Between the low- and high-voltage windings of a dry-type coil there is a 10 mm air duct, and we want a solid wall on its outer side. The high-voltage winding is then wound straight onto that wall.

The datum is the coil's middle. Twelve duct sticks, each with a face 8 mm wide, offer a seat 150 x 196 mm with 33 mm corners. They stand on its flats only: their outermost faces end 42 mm from the middle of the 150 mm sides and 55 mm from the middle of the 196 mm sides. Both windings are 300 mm high. Notched blocks at the coil's ends leave 9 mm past the windings, and sleeved conductors cross from 9.5 mm past them. On every second coil one low-voltage conductor rises bare out of the duct, 2 mm inside the wall, to 24 mm past the windings.

The wall must help hold a 10 kV impulse between the windings, take the winder's tension and last at 220 °C. It may be up to 1.5 mm thick. Make 2,400 a year.

The wall has to close the duct all round without a seam that could flash over, so it is wound in place over the sticks. These alone can't shape its corners: paper drawn straight from the last stick on one side to the first on the next would run 13 mm inside the 33 mm corner, through the whole 10 mm duct and onto the low-voltage winding. So a filler 10 mm thick, with a 33 mm outer radius, must stand in each corner while the wall and the high-voltage winding are wound, and is drawn out endways before varnishing. Aramid paper stands the 220 °C and takes varnish, which bonds its layers into one shell.

It is 1 mm thick, giving an outside of 152 x 198 mm with 34 mm corners. That stays within the allowed 1.5 mm and adds little to the length of every high-voltage turn outside it.

The height is 316 mm, so the wall stands 8 mm past the windings at each end. A discharge can't jump straight across at the winding's edge: it has to go up and over, about 8 + 1 + 8 = 17 mm along the surface, besides crossing the duct. Beside the bare conductor the way is much shorter, 2 + 1 + 8 = 11 mm in all, so the impulse test must include a coil that has one. The end blocks' notches still have 1 mm to spare, and the nearest sleeved conductor clears the edge by 1.5 mm. The impulse strength is to be tested.

The part in CadQuery (millimetres):

```python
"""Barrier."""

import cadquery as cq

LIMB = 90
STACK = 110
WINDING_H = 300
MARGIN = 8  # tube, paper, barrier and sticks stand past the windings
TUBE_H = WINDING_H + 2 * MARGIN
TUBE_T, TUBE_R, TUBE_PLAY = 2, 5, 2
LAYER, DUCT, BARRIER_T = 8, 10, 1
WEDGE_T = 5
BORE_X, BORE_Y = LIMB / 2 + TUBE_PLAY, STACK / 2 + WEDGE_T
SECONDARY_BUILD = TUBE_T
BARRIER_BUILD = SECONDARY_BUILD + 2 * LAYER + DUCT


def girth(build, ducts=0):
    """Width, depth and corner radius of the coil at a build over the tube's bore, outside so many end ducts."""
    return 2 * (BORE_X + build), 2 * (BORE_Y + build + ducts * DUCT), TUBE_R + build


build = BARRIER_BUILD
ducts = 1
thickness = BARRIER_T
height = TUBE_H

width, depth, radius = girth(build + thickness, ducts)
bore_width, bore_depth, bore_radius = girth(build, ducts)

bore = cq.Workplane("XY").box(bore_width, bore_depth, height).edges("|Z").fillet(bore_radius)
result = cq.Workplane("XY").box(width, depth, height).edges("|Z").fillet(radius).cut(bore)
```
